Customers' cameras and sensors hang under a drone from this piece, which itself hangs from four rubber dampers. Each damper is 15 mm across with an M4 thread in its lower end, and they stand on a 75 mm square. The payload bolts on from below with four M4 screws and nuts on a 50 mm circle about the same centre, lying on the square's two mid-lines.

The heaviest payload is 10 kg. In the hardest landing it pulls with 295 N. The piece is out in the rain, and users handle it with bare hands at each change of payload. Every millimetre of its depth is lost to the free height below. We build 100 drones a year, with one in each.

Depth is precious, so this is a flat plate. I check bending across the middle. Each pair of dampers carries 147.5 N at 37.5 mm from the centre line, and the near payload screw takes back 74 N at 25 mm, which leaves 3,700 N mm. The section there is 95 mm less the 24 mm centre hole and two 4.5 mm screw holes, so 62 mm. At 2 mm thick that gives 3,700/41 = 90 MPa, comfortable for 6061-T6.

The plate is 95 mm square. Its 10 mm corner radii are centred on the damper holes, so each 15 mm damper is backed all round with 2.5 mm to spare.

It is laser-cut in one pass without tooling. Tumbling takes the sharp edges off for bare hands, and anodising deals with the rain.

The part in CadQuery (millimetres):

```python
"""Payload plate."""

import cadquery as cq

CLEAR = {3: 3.4, 4: 4.5}  # clearance holes
PLATE_T = 2
PAYLOAD_PITCH = 75
PAYLOAD_PLATE = 95
GIMBAL_PCD, PAYLOAD_WAY = 50, 24

plate = (
    cq.Workplane("XY")
    .rect(PAYLOAD_PLATE, PAYLOAD_PLATE)
    .extrude(PLATE_T)
    .edges("|Z")
    .fillet(10)
)
plate = plate.cut(cq.Workplane("XY").circle(PAYLOAD_WAY / 2).extrude(PLATE_T))
plate = plate.cut(
    cq.Workplane("XY")
    .rarray(PAYLOAD_PITCH, PAYLOAD_PITCH, 2, 2)
    .circle(CLEAR[4] / 2)
    .extrude(PLATE_T)
)
plate = plate.cut(
    cq.Workplane("XY")
    .polarArray(GIMBAL_PCD / 2, 0, 360, 4)
    .circle(CLEAR[4] / 2)
    .extrude(PLATE_T)
)

result = plate
```
